Wanted: the fixed bearing's housing for a vertical ball screw in a small robot head, 300 a year. Origin: screw axis at the lower bearing's underside; y to the back, z up.
- Two bearings 22 x 7, stacked, outer rings clamped by a 30 mm square plate with M3 at x ±10.5, y ±10.5. Inner rings, 12.4 across, turn free.
- Mounting plate: face at y 38, M4 screws from behind at x ±33.5, z 2.5 and 22.5; 4 mm pins, 4.5 long, at x ±33.5, z 12.5.
- A slide 50 wide, y 18 to 38, travels up and down past the screw, through this part's height.
- Two M4 buffers below, at x ±19, y -3.
- Switch M5 x 0.5 along y at x -22, z 20.5, looking at the slide.
- Thrust 400 N peak, either way. A coupling above needs a key from the front.
- The cover is 87 wide inside.

The slide runs between the screw and the mounting plate, so the housing has to bridge it. Two legs, 14 mm wide, leave an opening of 54 mm, 2 mm clear on each side.

Thrust acts 38 mm from the plate: 400 x 38 = 15.2 N m. That is why the legs stand 30 mm high on four screws; the more loaded pair then pulls with about 290 N each. Two pins in slip-fit holes put the bearing on the screw's line without adjustment.

It is milled from 6061-T6. The 22 mm H7 seat is 13.7 mm deep for 14 mm of bearings, so the outer rings stand 0.3 mm proud and the plate clamps them, not the block. Below, a lip 2.5 mm thick with an 18.5 mm hole carries the outer ring and clears the inner one.

In front the block ends level with the seat, which opens the coupling to a key. Behind, two wings rise to full height, and the left one holds the switch.

The part in build123d (millimetres):

```python
"""Bearing block. A bridge: the Z slide passes between its legs, which stand 30 high on four screws and two pins."""

from build123d import *

BACK = (0, 1, 0)
FRONT = (0, -1, 0)
UP = (0, 0, 1)
DOWN = (0, 0, -1)
BOTH = (-1, 1)
CUT = Mode.SUBTRACT
PITCH = {3: 0.5, 4: 0.7, 5: 0.8, 8: 1.25}  # ISO coarse threads
TAP_DRILL = {3: 2.5, 4: 3.3, 5: 4.2, 8: 6.8}
PIN_SLIP = 4.03
PIN_IN = 5.5
BUFFER_STUD = 8
Z_PLATE_Y = 381
SCREW_Y = 343
Z_MOTOR_Z, Z_MOTOR_PLATE_T, BRIDGE_W, BRIDGE_SCREW_X = 562, 8, 82, 33.5
BEARING_Z = 507.5
BEARING_D = 22
BEARING_W = 7
BEARING_LIP = 2.5
BEARING_RIM = 18.5
BEARING_NIP = 0.3
BRIDGE_Z, BRIDGE_H, BRIDGE_D, BRIDGE_WING = BEARING_Z - BEARING_LIP, 30, 30, (17, 3)
BRIDGE_SCREW_Z = (BRIDGE_Z + 5, BRIDGE_Z + BRIDGE_H - 5, Z_MOTOR_Z - Z_MOTOR_PLATE_T / 2)
BRIDGE_PINS = [(s * BRIDGE_SCREW_X, BRIDGE_Z + BRIDGE_H / 2) for s in BOTH]
RETAINER_SCREWS = [(a * 10.5, b * 10.5) for a in BOTH for b in BOTH]
Z_HOME = (-22, 528)
NUT_BLOCK_W = 50
Z_BUFFERS = [(s * 19, -3) for s in BOTH]


def block(x0, x1, y0, y1, z0, z1, mode=Mode.ADD):
    with Locations(((x0 + x1) / 2, (y0 + y1) / 2, (z0 + z1) / 2)):
        Box(abs(x1 - x0), abs(y1 - y0), abs(z1 - z0), mode=mode)


def patch(u0, u1, v0, v1, r=0, mode=Mode.ADD):
    with Locations(((u0 + u1) / 2, (v0 + v1) / 2)):
        if r:
            RectangleRounded(abs(u1 - u0), abs(v1 - v0), r, mode=mode)
        else:
            Rectangle(abs(u1 - u0), abs(v1 - v0), mode=mode)


def facing(way, points):
    return [Plane(origin=p, z_dir=way).location for p in points]


def boss(way, points, d, length, mode=Mode.ADD):
    with Locations(*facing(way, points)):
        Cylinder(d / 2, length, align=(Align.CENTER, Align.CENTER, Align.MIN), mode=mode)


def drilled(way, points, d, depth):
    boss(way, points, d, depth, CUT)


def coned(way, points, d, mouth):
    with Locations(*facing(way, points)):
        Cone(mouth / 2, d / 2, (mouth - d) / 2, align=(Align.CENTER, Align.CENTER, Align.MIN), mode=CUT)


def seat(way, points, d, depth, blind=False):
    """A fitting bore with its lead-in; a blind one that is reamed has room under the reamer."""
    drilled(way, points, d, depth)
    coned(way, points, d, d + 0.8)
    if blind:
        drilled(way, points, round(d - 0.2, 1), depth + 1)


def tapped(way, points, m, depth, blind=False):
    drilled(way, points, m, depth)
    if blind:
        drilled(way, points, TAP_DRILL[m], depth + 2 * PITCH[m])


back, top, w, (wing_x, wing_y) = Z_PLATE_Y - SCREW_Y, 2 * BEARING_W - BEARING_NIP, BRIDGE_W / 2, BRIDGE_WING
with BuildPart() as bridge:
    with BuildSketch(Plane.XY.offset(-BEARING_LIP)):
        patch(-w, w, -BRIDGE_D / 2, back, 1)
        patch(-NUT_BLOCK_W / 2 - 2, NUT_BLOCK_W / 2 + 2, BRIDGE_D / 2, back + 10, 5.5, CUT)
    extrude(amount=BRIDGE_H)
    block(-w, w, -back, wing_y, top, BRIDGE_H, CUT)
    block(-wing_x, wing_x, -back, back, top, BRIDGE_H, CUT)
    seat(DOWN, [(0, 0, top)], BEARING_D, top)  # H7
    drilled(DOWN, [(0, 0)], BEARING_RIM, BEARING_LIP)
    tapped(DOWN, [(x, y, top) for x, y in RETAINER_SCREWS], 3, 7.5, blind=True)
    tapped(UP, [(x, y, -BEARING_LIP) for x, y in Z_BUFFERS], 4, BUFFER_STUD + 2, blind=True)
    tapped(BACK, [(Z_HOME[0], wing_y, Z_HOME[1] - BEARING_Z)], 5, BRIDGE_D / 2)
    tapped(FRONT, [(s * BRIDGE_SCREW_X, back, z - BEARING_Z) for s in BOTH for z in BRIDGE_SCREW_Z[:2]], 4, 10, blind=True)
    seat(FRONT, [(x, back, z - BEARING_Z) for x, z in BRIDGE_PINS], PIN_SLIP, PIN_IN, blind=True)

result = bridge.part
```
